Design the inner end of a hollow boom that carries a water hose round a robot. Datum: the swivel axis, y along the boom, z up from the part's underside.

- Swivel: an upright spindle with a seat 15.96 mm in diameter and 24 mm long, a 23.5 mm collar below, and an M12 nut on a 24 mm washer above.
- Boom tube: 25 mm square with a 2 mm wall, welded on at y = 200, its underside at z = 0.
- Water comes down a 15 mm pipe at y = 172, which ends 7 mm below the top face at z = 25. It seals with a 15 × 2 O-ring under a flange, held by M4 screws at x = ±8, y = 186. From there the water must reach the tube.
- Load: 100 N downward, 786 mm from the axis. Water pressure: 6 bar.

200 a year, for outdoor use.

This piece joins a clamped hub, a pipe seal and a weld, so I mill it from 6061-T6 bar, which welds to the tube.

The hub is 31 mm across round a 16 mm bore and supports the whole washer. The body is 25 mm high, 1 mm more than the spindle's seat, so the nut clamps it. An 8 mm radius blends hub and body.

At y = 172 a 15.2 mm seat guides the pipe. The gland above is 18.2 mm wide, so the 2 mm cord has (18.2 - 15) / 2 = 1.6 mm: a squeeze of 20 %. A 30-degree lead-in lets the ring enter. Below, a 12 mm well meets a 9 mm passage from the tube end. The passage lies low, at z = 9, and clears the M4 holes above it.

The section through the well carries 100 × 614 / 1,180 = 52 MPa. A 20.8 mm square spigot, 10 mm long, centres the tube for welding.

The model, in CadQuery:

```python
"""Boom root."""

import math
import cadquery as cq

PITCH = {3: 0.5, 4: 0.7, 5: 0.8, 6: 1, 8: 1.25, 10: 1.5}
DRILL_POINT = 118
LEAD = 0.5  # lead-in chamfer
BOOM_W = 25
BOOM_HUB_D = 31
BOOM_BORE = 16
ROOT_L = 200
SPIGOT_W = 20.8
SPIGOT_L = 10
PASSAGE_D = 9
PASSAGE_Z = 9
RISER_Y = 172
FOOT_SCREWS = (8, 14)
FOOT_TAP = 7.5
FOOT_DRILL = 9
GLAND = (18.2, 2.6)
RISER_SEAT = (15.2, 8)
WELL_D = 12
WELL_DEPTH = 17
GLAND_RAMP = 30  # of the lead-in by which the ring, riding on the riser, enters its gland


def core_d(d, pitch=None):
    """The tap drill."""
    return round(round((d - (pitch or PITCH[d])) / 0.05 + 0.01) * 0.05, 2)


def point_l(d):
    return d / 2 / math.tan(math.radians(DRILL_POINT / 2))


def drilled(d, depth, thread=0, thread_depth=0):
    """A blind hole down from z = 0 with the drill's point, tapped at its mouth if a thread is given."""
    hole = (
        cq.Workplane("XZ")
        .polyline([(0, 0), (d / 2, 0), (d / 2, -depth), (0, -depth - point_l(d))])
        .close()
        .revolve(360, (0, 0), (0, 1))
    )
    if thread:
        hole = hole.union(cq.Workplane("XY").circle(thread / 2).extrude(-thread_depth))
    return hole


def tapped(d, thread_depth, depth, pitch=None):
    return drilled(core_d(d, pitch), depth, d, thread_depth)


FOOT_HOLES = [(s * FOOT_SCREWS[0], FOOT_SCREWS[1]) for s in (-1, 1)]

root = (
    cq.Workplane("XY")
    .circle(BOOM_HUB_D / 2)
    .extrude(BOOM_W)
    .union(cq.Workplane("XY").box(BOOM_W, ROOT_L, BOOM_W, centered=(True, False, False)))
    .edges("|Z")
    .filter(lambda e: 1 < e.Center().y < BOOM_HUB_D)
    .fillet(8)
)
root = root.union(
    cq.Workplane("XY", origin=(0, ROOT_L, BOOM_W / 2))
    .box(SPIGOT_W, SPIGOT_L, SPIGOT_W, centered=(True, False, True))
)
root = root.cut(cq.Workplane("XY").circle(BOOM_BORE / 2).extrude(BOOM_W))

for d, depth in (GLAND, RISER_SEAT):
    root = root.cut(cq.Workplane("XY", origin=(0, RISER_Y, BOOM_W)).circle(d / 2).extrude(-depth))
root = root.cut(
    cq.Workplane(
        obj=cq.Solid.makeCone(
            GLAND[0] / 2 + LEAD,
            GLAND[0] / 2,
            LEAD / math.tan(math.radians(GLAND_RAMP)),
            cq.Vector(0, RISER_Y, BOOM_W),
            cq.Vector(0, 0, -1),
        )
    )
)
root = root.cut(drilled(WELL_D, WELL_DEPTH).translate((0, RISER_Y, BOOM_W)))
for x, y in FOOT_HOLES:
    root = root.cut(tapped(4, FOOT_TAP, FOOT_DRILL).translate((x, RISER_Y + y, BOOM_W)))

root = root.cut(
    drilled(PASSAGE_D, ROOT_L + SPIGOT_L - RISER_Y)
    .rotate((0, 0, 0), (1, 0, 0), -90)
    .translate((0, ROOT_L + SPIGOT_L, PASSAGE_Z))
)

result = root
```
